Design the anticlockwise propeller of a palm-sized quadcopter, seen from above; it lifts 20.5 g in the hover for about 1 mN m and 33 g at 36,000 rpm for no more than 1.7 mN m. It goes on a plain motor shaft, 1.0 mm across, that stands 5 mm above the motor's face, where a bearing boss rises 0.5 mm. Above that face, fixed spokes reach 1.0 mm at a radius of 23 mm, the sockets round the rim come in to a radius of 25 mm, and a guard passes over at 9.8 mm near a radius of 23 mm. Owners push on a new one by hand, without tools or glue, and it will hit curtains and fingers. The drone takes two of this hand, so 200,000 a year.

At 46 mm across, the blades keep 2 mm from the sockets. Two blades are enough, and they are widest, 8 mm seen from above, near the middle of their length. Their pitch eases from 22° there to 14° near the tip, where the air comes faster.

Nylon fills the 0.6 mm edges and bends when it hits something. Thickness falls from 1.0 mm at the root to 0.7 mm at the tip. Each blade weighs about 0.10 g with its centre at 12 mm, so at 36,000 rpm it pulls 17 N; over 3.3 mm² at the hub that is 5 MPa, well within nylon's strength.

The bore is 0.97 mm on the 1.0 mm shaft. Its grip has to carry 1.7 mN m at 0.5 mm radius, or 3.4 N. The bore is blind, so a push home always stops on the shaft's tip and leaves the neck 0.7 mm above the boss. The hub is cored from below to a wall of about 0.9 mm, to save mass and avoid sinks.

CAD program (FreeCAD, mm):

```python
"""Propeller CCW."""

import math
import FreeCAD as App
import Part
from FreeCAD import Vector

WALL = 0.9
DRAFT = 0.7
SHAFT_LENGTH = 5
BLADE = [(2.6, 1.5, 6.9, -1.8, 4.8, 1), (6.5, 2.1, 6.9, -4.1, 3.9, 0.95), (10.5, 2.5, 6.8, -5.6, 3.5, 0.9), (15, 2.5, 6.5, -4.3, 4.3, 0.85),
         (19.5, 2.2, 6.3, -2.6, 5.0, 0.8), (22, 1.7, 6.1, -1.6, 5.3, 0.75), (23, 0.8, 5.9, -0.7, 5.55, 0.7)]
BLADE_EDGE, CAMBER = 0.6, 0.08
HUB_D, HUB_LOW, HUB_TOP, NECK_D, NECK_LOW, PROP_BORE = 6.6, 3, 8.4, 2.8, 1.2, 0.97


def slope(angle):
    return math.tan(math.radians(angle))


def post(d, root, tip, draft=DRAFT):
    """An upright round that is d across at its tip, and grows toward its root."""
    r = d / 2
    return turned([(0, root), (r + abs(tip - root) * slope(draft), root), (r, tip), (0, tip)])


def bore(d, mouth, floor, lead=0.2):
    """An upright hole with a lead-in at its mouth."""
    way, r = math.copysign(1, floor - mouth), d / 2
    return turned([(0, mouth), (r + lead, mouth), (r, mouth + way * lead), (r, floor), (0, floor)])


def turned(points):
    """The solid that an outline of (radius, height) sweeps about z."""
    outline = Part.makePolygon([Vector(r, 0, z) for r, z in points + points[:1]])
    return Part.Face(outline).revolve(Vector(0, 0, 0), Vector(0, 0, 1), 360)


def spun(shape, *angles):
    return [shape.rotated(Vector(0, 0, 0), Vector(0, 0, 1), a) for a in angles]


def blade_camber(r, lead_y, lead_z, trail_y, trail_z):
    """The three control points of a section's middle line."""
    return (r, lead_y, lead_z), (r, 0.6 * lead_y + 0.4 * trail_y, 0.6 * lead_z + 0.4 * trail_z + CAMBER * (lead_y - trail_y)), (r, trail_y, trail_z)


def bezier(points):
    curve = Part.BezierCurve()
    curve.setPoles(points)
    return curve.toShape()


def blade_section(*row):
    """A cambered section with a land at each edge."""
    lifts = (BLADE_EDGE / 2, row[5] - BLADE_EDGE / 2, BLADE_EDGE / 2)
    upper, lower = ([Vector(r, y, z + way * lift) for (r, y, z), lift in zip(blade_camber(*row[:5]), lifts)] for way in (1, -1))
    return Part.Wire([bezier(upper), Part.makeLine(upper[2], lower[2]), bezier(lower[::-1]), Part.makeLine(lower[0], upper[0])])


def make_propeller_ccw():
    r = HUB_D / 2
    propeller = turned([(0, HUB_LOW), (r - 0.5, HUB_LOW), (r, HUB_LOW + 0.5), (r, HUB_TOP - 1.1), (r - 0.3, HUB_TOP - 0.4), (r - 1, HUB_TOP), (0, HUB_TOP)])
    blade = Part.makeLoft([blade_section(*row) for row in BLADE], True, False, False, 8)
    propeller = propeller.fuse(spun(blade, 0, 180)).removeSplitter()
    propeller = propeller.cut(post(HUB_D - 2 * WALL - 0.15, HUB_LOW, HUB_TOP - 1.4))  # cored from below
    propeller = propeller.fuse(post(NECK_D - 0.3, HUB_TOP - 1, NECK_LOW)).removeSplitter()
    propeller = propeller.cut(bore(PROP_BORE, NECK_LOW, SHAFT_LENGTH))  # blind: its floor seats on the shaft's tip
    propeller = propeller.cut(turned([(0, HUB_TOP), (0.95, HUB_TOP), (0.8, HUB_TOP - 0.8), (0.55, HUB_TOP - 0.8), (0.5, SHAFT_LENGTH + 1.2), (0, SHAFT_LENGTH + 1.2)]))
    return propeller.removeSplitter()


result = make_propeller_ccw()
Part.show(result)
```
